Inside a window cleaning robot, 3 litres a second of damp air rise round the fan motor. This part sends about two thirds to side ports and one third down over two drive motors, away from the electronics. Needed: 50,000 a year.

Datum: fan axis, z from the glass; mm.

- Fan motor: 35.8 across, top at z 85, terminals above.
- Seat below: flat ring at z 45.8, radius 39 to 42; 2.9 screws at radius 45.5, at 60, 120, 240 and 300°. Level with the ring, two wings of the seat close the way to the ports from below: one runs out to x 49.5 from y -22.5 to 10, the other lies half a turn round.
- Ports: at x ±49.5, slots 38 wide, z 65.5 to 75.5.
- Drive motors: 28.9 across, axes at z 32; one from (41.1, 57.1) to (50.9, 20.6), the other half a turn round.
- Leads: bundles along y, to be held at (54.2, 26.5) and (-54.2, -26.5), under the ports.
- Main board starts at y 49, battery at y -51. Roof at z 90.
- Load: own weight, knocks.

Three shapes merge into one shell: a low dome over the seat, a trunk from port to port, and a spout over each drive motor. I mould it in PC-ABS, which stands the motors' warmth better than ABS. The wall is 1.3 mm, since the part carries little.

The dome is only 10 mm high, which leaves room above for leads. The trunk is 45 mm wide and rises to z 78. Its end openings, 39 x 11 mm, clear the ports' slots by 0.5 mm all round; two slides in the mould form them.

The fan motor passes through the trunk's top with 0.2 mm round it. Its terminals thus stay outside the main flow of damp air.

The spouts straddle the drive motors with 0.5 mm over their widest ring. A pair of small cheeks on each spout forms a channel 6.6 mm wide for the leads. Four ears take the seat's screws.

The part in CadQuery (millimetres):

```python
"""Exhaust hood. Keeps the exhaust from boards and battery: it washes the fan motor's can and leaves by the ports, and a third of it is blown over the drive motors."""

from math import asin, cos, degrees, radians, sin, tan
import cadquery as cq

DISC_Y = 74  # each disc from the middle
DECK_Z = 32  # height of both worms, where base and duct cover meet
WALL = 1.8
INNER_WALL = 1.5
RIB_DRAFT = 0.6
PORT_BACK_X = 49.5
MODULE = 0.8
TEETH = 80
MESH_GAP = 0.05
WORM_PITCH_D = 6
HELIX = degrees(asin(MODULE / WORM_PITCH_D))  # the worm's lead angle and the wheel's helix, both right-handed
WHEEL_PITCH_R = MODULE * TEETH / 2 / cos(radians(HELIX))
DRIVE_TURN = -75  # of each drive's own frame about its disc; in it the worm lies along x, with the motor toward +x
WORM_Y = WHEEL_PITCH_R + WORM_PITCH_D / 2 + MESH_GAP
FLUX_RING_D = 28.9
FAN_D = 35.8
SEAT_R = 40.6
SEAT_Z = 44
EAR_R, EAR_D, EAR_ANGLES = 45.5, 7.4, (60, 120, 240, 300)
HOOD_Z = SEAT_Z + WALL
HOOD_H, HOOD_EDGE_R, HOOD_WALL, TRUNK_W, TRUNK_TOP = 10, 3, 1.3, 45, 78
VENT_W = 39
VENT_Z = (65, 76)
SPOUT_X, SPOUT_Y = (45, 66), (8, 46)  # over each drive motor, in the drive's frame
CHANNEL_AT, CHANNEL_W, CHANNEL_L, CHANNEL_H = (54.2, 26.5), 6.6, 5, 3.4  # holds the leads on each spout, under the port
CLEAR = 3.2


def half_turns(part):
    """The part and its copy half a turn about z."""
    return part.union(part.rotate((0, 0, 0), (0, 0, 1), 180))


def at_gears(part):
    """The part, given in a drive's frame, at both drives."""
    return half_turns(part.rotate((0, 0, 0), (0, 0, 1), DRIVE_TURN).translate((0, DISC_Y, 0)))


def lean(height, angle=RIB_DRAFT):
    return abs(height) * tan(radians(angle))


def polar(radius, angle):
    return radius * cos(radians(angle)), radius * sin(radians(angle))


def slab(x0, x1, y0, y1, wide, narrow, angle=RIB_DRAFT):
    """A rib or pocket that spans x0 to x1 and y0 to y1 at z = wide and tapers up to z = narrow."""
    return (
        cq.Workplane("XY", origin=((x0 + x1) / 2, (y0 + y1) / 2, wide))
        .rect(abs(x1 - x0), abs(y1 - y0))
        .extrude(narrow - wide, taper=angle)
    )


def turned(profile):
    """The solid that a closed outline of (radius, z) sweeps about z."""
    return cq.Workplane("XZ").polyline(profile).close().revolve(360, (0, 0, 0), (0, 1, 0))


def along_worm(radius, x0, x1):
    return cq.Workplane("YZ", origin=(x0, WORM_Y, DECK_Z)).circle(radius).extrude(x1 - x0)


def ear_places():
    return [polar(EAR_R, angle) for angle in EAR_ANGLES]


def ears(low):
    slots = [
        cq.Location(cq.Vector(*polar(EAR_R - EAR_D / 2, angle)), cq.Vector(0, 0, 1), angle)
        for angle in EAR_ANGLES
    ]
    outline = (
        cq.Sketch()
        .push(slots)
        .slot(EAR_D, EAR_D)
        .reset()
        .circle(SEAT_R - 1, mode="s")
        .push(ear_places())
        .circle(CLEAR / 2, mode="s")
        .reset()
    )
    return cq.Workplane("XY", origin=(0, 0, low)).placeSketch(outline).extrude(WALL)


def hood_body(depth):
    """The hood at that depth under its outside: a dome over the seat, the trunk from port to port, and a spout over each drive motor."""
    foot, roof = HOOD_Z - bool(depth), HOOD_Z + HOOD_H - depth
    inset = depth - lean(HOOD_Z - foot)
    dome = (
        turned([(0, foot), (SEAT_R - inset, foot), (SEAT_R - depth - 0.15, roof), (0, roof)])
        .faces(">Z")
        .edges("%CIRCLE")
        .fillet(HOOD_EDGE_R - depth)
    )
    trunk = slab(inset - PORT_BACK_X, PORT_BACK_X - inset, inset - TRUNK_W / 2, TRUNK_W / 2 - inset, foot, TRUNK_TOP - depth)
    spout = slab(SPOUT_X[0] + inset, SPOUT_X[1] - inset, SPOUT_Y[0] + inset, SPOUT_Y[1] - inset, foot, roof)
    return dome.union(trunk).union(at_gears(spout))


def hood_notches():
    """Where the spouts straddle the drive motors."""
    return at_gears(along_worm(FLUX_RING_D / 2 + 0.5, SPOUT_X[0] - 2, SPOUT_X[1] + 4))


def hood_vent():
    return cq.Workplane("XY", origin=(PORT_BACK_X - 3, -VENT_W / 2, VENT_Z[0])).box(
        6, VENT_W, VENT_Z[1] - VENT_Z[0], centered=False
    )


(x, y), roof = CHANNEL_AT, HOOD_Z + HOOD_H
hood = hood_body(0).union(ears(HOOD_Z))
for side in (1, -1):
    cheek = slab(x + side * CHANNEL_W / 2, x + side * (CHANNEL_W / 2 + INNER_WALL), y - CHANNEL_L / 2, y + CHANNEL_L / 2, roof - 0.5, roof + CHANNEL_H)
    hood = hood.union(half_turns(cheek))
hood = hood.cut(hood_body(HOOD_WALL)).cut(hood_notches()).cut(half_turns(hood_vent()))
low = TRUNK_TOP - HOOD_WALL
hood = hood.cut(
    turned([(0, low - 0.1), (FAN_D / 2 + 0.7, low - 0.1), (FAN_D / 2 + 0.2, low + 0.4), (FAN_D / 2 + 0.2, TRUNK_TOP), (0, TRUNK_TOP)])
)

result = hood
```
